Under a cleaning robot, a cover closes the left wheel motor's pocket and holds the lower half of a bearing in which the wheel's arm swings. 300,000 a year.

Datum: body centre and floor; x rearward, y toward the left.

The arm's journal is 27.6 mm across, at y = 107.8 to 110.8, on an axis at x = -49.8, z = 35.3. The chassis has the upper half, bored to 27.9 mm. Screw bosses: 2.9 mm screws at (-66, 90) and (-31.5, 79), seat z = 15; a 2.2 mm screw at (-64, 130), seat z = 23.

The opening spans x = -70.5 to -27 and y = 73.5 to 96, then a strip behind x = -63, widening to -65.5 at y = 98.3 and -68 at y = 125, out to y = 140. The arm swings past at x above -39, and above -55 beyond y = 118. Elsewhere, but for the bearing, the small screw's boss and the side wall at the outer end, stay below z = 20.5.

Your underside continues the belly: z = 10, rising from radius 110 to 19.5 at 148.8, where it turns up into the side wall; the opening cuts this too, up to z = 23, and you fill it. A side brush's dome starts just ahead of the opening. The lifted wheel hangs on your cover; allow 16 N for jolts.

The cover is a patch of the belly, so I mould it in ABS as a 2.2 mm skin that follows the flat, the cone and, at the outer end, the side wall up to z = 23. It fills the opening with a small gap and narrows outboard to leave the arm its path.

A saddle, 20 mm long and tapering to about 2.3 mm in width, rises to the journal. It is bored to 27.9 mm like the chassis' half, and holds the journal over about 90°. A jolt of 16 N presses on it with 16 / (20 × 2.3) = 0.35 MPa. A rib 1.4 mm thick runs crosswise under the axis, up to z = 19.5, and stiffens the skin between the saddle and the screws.

Two bosses of 8.2 mm meet the seats at z = 15. Their screw heads sit in 6 mm counterbores, 2.8 mm deep, so they don't catch on sills. At the outer tip a taller boss of 7.2 mm reaches the seat at z = 23 and takes the small screw.

CAD program (CadQuery, mm):

```python
"""Left wheel cover. Here y runs to the robot's right, against the brief's, so the finished cover lies at negative y."""

import math
import cadquery as cq

WALL = 2.2
COVE = WALL / 2
DRAFT = 0.6
LEAN = math.tan(math.radians(DRAFT))
CLEAR = 3.2
SMALL_CLEAR = 2.4
HEIGHT = 74
BELLY, UNDER = 10, 8                            # floor clearance; level under the belly from which the cover's outline and holes start
NOSE_FLAT_R, NOSE_R, NOSE_Z = 110, 148.8, 19.5
CHASSIS_Z = 26.4
REBATE_Z = 15                                   # level of the seats for the two larger screws
PINION = (0.5, 12, 0.3)
FIRST_WHEEL, FIRST_PINION = (0.5, 48, -0.3), (0.6, 13, 0.25)
SECOND_WHEEL, SECOND_PINION = (0.6, 50, -0.25), (0.7, 12, 0.3)
AXLE_GEAR = (0.7, 42, -0.3)


def centres(a, b):
    return a[0] * (a[1] + b[1]) / 2


def polar(r, angle, about=(0, 0)):
    return about[0] + r * math.cos(math.radians(angle)), about[1] + r * math.sin(math.radians(angle))


TYRE_R = 33
AXLE = (3, TYRE_R)
STAGE_1 = centres(PINION, FIRST_WHEEL)
STAGE_2 = STAGE_1 + centres(FIRST_PINION, SECOND_WHEEL)
ARM_L = STAGE_2 + centres(SECOND_PINION, AXLE_GEAR)
ARM_Y = 119
ARM_TILT = 2.5
PIVOT = polar(ARM_L, 180 - ARM_TILT, AXLE)
JOURNAL_R = 13.8
JOURNAL_Y = (107.8, 110.8)
COVER_SCREWS = ((-66, 90), (-31.5, 79))
TIP_SCREW, TIP_Z, TIP_HEAD_Z = (-64, 130), 23, 21    # the small screw at the cover's outer tip, the seat there, and the level under its head
BRUSH_AT = (-90, 104)
DOME_Z, DOME_FLAT_R, DOME_R, DOME_SHIFT = BELLY, 13, 26, 8.3


def inward(corner, a, b, inset):
    """The corner between lines that run at angles a and b, when both lines move inward by inset."""
    return polar(inset / math.cos(math.radians((b - a) / 2)), (a + b) / 2 + 90, corner)


def block(x0, x1, y0, y1, z0, z1):
    """A drafted extrusion: the outline at z0, narrowing toward z1."""
    return (
        cq.Workplane("XY", origin=((x0 + x1) / 2, (y0 + y1) / 2, z0))
        .rect(x1 - x0, y1 - y0)
        .extrude(z1 - z0, taper=DRAFT)
    )


def peg(at, d, z0, z1):
    """A drafted boss: d across at z0, narrowing toward z1."""
    h = z1 - z0
    return cq.Workplane(obj=cq.Solid.makeCone(d / 2, d / 2 - h * LEAN, h, cq.Vector(at[0], at[1], z0)))


def belly(inset, top):
    """The chassis' outer body up to top, around the cover: a shallow cone at the nose, and the side brush's dome."""
    rise, lid = (top + inset - CHASSIS_Z) * LEAN, top + inset
    rim = (NOSE_R - (CHASSIS_Z - NOSE_Z) * LEAN, NOSE_Z)
    slope = math.degrees(math.atan2(NOSE_Z - BELLY, rim[0] - NOSE_FLAT_R))
    wall = 90 - DRAFT

    profile = (
        cq.Workplane("XZ")
        .moveTo(0, BELLY + inset)
        .lineTo(*inward((NOSE_FLAT_R, BELLY), 0, slope, inset))
    )
    if inset:
        centre = inward(rim, slope, wall, inset + COVE)
        start, middle, end = (polar(COVE, angle - 90, centre) for angle in (slope, (slope + wall) / 2, wall))
        profile = profile.lineTo(*start).threePointArc(middle, end)
    else:
        profile = profile.lineTo(*rim)
    nose = (
        profile
        .lineTo(*inward((NOSE_R + rise, lid), wall, 180, inset))
        .lineTo(0, top)
        .close()
        .revolve(360, (0, 0, 0), (0, 1, 0))
    )

    low, shoulder = DOME_Z + inset, 17 + 0.6 * inset
    dome = (
        cq.Workplane(cq.Plane(origin=(*BRUSH_AT, low), xDir=(*BRUSH_AT, 0), normal=(0, 0, 1)))
        .circle(DOME_FLAT_R - 0.6 * inset)
        .workplane(offset=shoulder - low)
        .center(-DOME_SHIFT, 0)
        .circle(DOME_R - inset - 0.15)
        .workplane(offset=top - shoulder)
        .circle(DOME_R - inset + rise)
        .loft(ruled=True)
    )
    return nose.union(dome)


COVER = [(-70.2, 73.8), (-27.3, 73.8), (-27.3, 95.7), (-37, 95.7), (-37, 98.6), (-39.5, 98.6), (-39.5, 118), (-56, 118), (-56, 139.7),
         (-67.7, 139.7), (-67.7, 125.3), (-65.2, 125.3), (-65.2, 98.6), (-62.5, 98.6), (-62.5, 95.7), (-70.2, 95.7)]


def make_right_wheel_cover():
    """A patch of the belly, with the lower half of the arm's inner bearing."""
    bosses = peg(TIP_SCREW, 7.2, BELLY, TIP_Z)
    for at in COVER_SCREWS:
        bosses = bosses.union(peg(at, 8.2, BELLY, REBATE_Z))
    journal = (
        cq.Workplane("XZ", origin=(PIVOT[0], 100, PIVOT[1]))
        .circle(JOURNAL_R + 0.15)
        .extrude(100 - ARM_Y)
    )
    bosses = (
        bosses
        .union(block(PIVOT[0] - 10, PIVOT[0] + 10, JOURNAL_Y[0] + 0.2, JOURNAL_Y[1] - 0.2, BELLY, PIVOT[1] - 6))
        .union(block(PIVOT[0] - 0.7, PIVOT[0] + 0.7, 82, 117, BELLY, 19.5))
        .cut(journal)
        .intersect(belly(WALL / 2, HEIGHT))
    )

    patch = (
        cq.Workplane("XY", origin=(0, 0, UNDER))
        .polyline(COVER)
        .close()
        .extrude(TIP_Z - UNDER)
        .edges("|Z and (<X or >X)")
        .fillet(3.7)
        .intersect(belly(0, CHASSIS_Z))
        .cut(belly(WALL, CHASSIS_Z))
    )

    holes = (
        cq.Workplane("XY", origin=(0, 0, UNDER))
        .pushPoints(COVER_SCREWS)
        .circle(6 / 2)
        .extrude(BELLY + 2.8 - UNDER)
        .pushPoints(COVER_SCREWS)
        .circle(CLEAR / 2)
        .extrude(REBATE_Z + 1 - UNDER)
        .pushPoints([TIP_SCREW])
        .circle(4.6 / 2)
        .extrude(TIP_HEAD_Z - UNDER)
        .pushPoints([TIP_SCREW])
        .circle(SMALL_CLEAR / 2)
        .extrude(TIP_Z - UNDER)
    )
    return patch.union(bosses).cut(holes)


right = make_right_wheel_cover()

result = right.mirror("XZ")
```
